Two cupboard doors meet in the middle and are held shut by magnets. This part carries both magnets. Sizes are from the cupboard's middle, front plane and base.
- Each magnet is 13 mm across and 20 mm long, with an M4 thread in its rear, and holds with 40 N.
- Their axes lie 40 mm left and right, 607 mm high, above the handles. Their faces must be 1.2 mm behind the front plane, where they touch the doors.
- A stainless head rail runs above. Its lower edge is folded 20 mm back, and the fold's upper face is 628.2 mm high.
- The doors' own folded edges reach 20 mm back and 624 mm up.
- A lock's cam, as it turns, comes within 96 mm of the middle on the right.
- One per cupboard, 100 cupboards a year.

The magnets have to sit below the head rail, so something must hang down behind it. This is an angle of 1.2 mm stainless steel 430, laser cut and folded, 120 mm long.

Its 20 mm leg lies on the head rail's lower fold and is welded there. Its 34 mm leg hangs down with its front face 21.2 mm behind the front plane: the magnet's 20 mm plus the door's 1.2. That also keeps it 1.2 mm behind the doors' folded edges.

Two 4.5 mm holes, 80 mm apart, take M4 screws from behind, so a magnet can be changed.

Opening a door pulls 40 N at 21 mm below the fold. Half the length resists it, with a modulus of 60 x 1.2² / 6 = 14.4 mm³. That makes 58 MPa, which the steel bears without yielding. The right end stops 36 mm short of the lock's cam.

The model, in CadQuery:

```python
"""Catch bracket. Hangs behind the head rail, and holds the magnets close to the handles.

x runs right from the cupboard's middle, y up and z forward. The origin is on the hanging leg's rear face,
22.4 mm behind the cupboard's front plane and 612.4 mm above its base.
"""

import cadquery as cq

SHEET = 1.2
LIP = 20
HEAD_RAIL_Z = 627
CATCH_X = 40
CATCH_Z = 607
CATCH_H = 34
CLEARANCE = {3: 3.4, 4: 4.5, 5: 5.5, 6: 6.6, 12: 12.5, 20: 20.5}
SIDES = (-1, 1)

CATCH_BRACKET_Z = HEAD_RAIL_Z + 2 * SHEET - CATCH_H / 2

y = CATCH_H / 2
p = (
    cq.Workplane("YZ")
    .polyline([(-y, 0), (y, 0), (y, LIP), (y - SHEET, LIP), (y - SHEET, SHEET), (-y, SHEET)])
    .close()
    .extrude(3 * CATCH_X / 2, both=True)
)
p = p.edges(cq.selectors.NearestToPointSelector((0, y - SHEET, SHEET))).fillet(SHEET)
p = p.edges(cq.selectors.NearestToPointSelector((0, y, 0))).fillet(2 * SHEET)
p = (
    p.copyWorkplane(cq.Workplane("XY", origin=(0, 0, SHEET)))
    .pushPoints([(s * CATCH_X, CATCH_Z - CATCH_BRACKET_Z) for s in SIDES])
    .hole(CLEARANCE[4], SHEET)
)

result = p
```
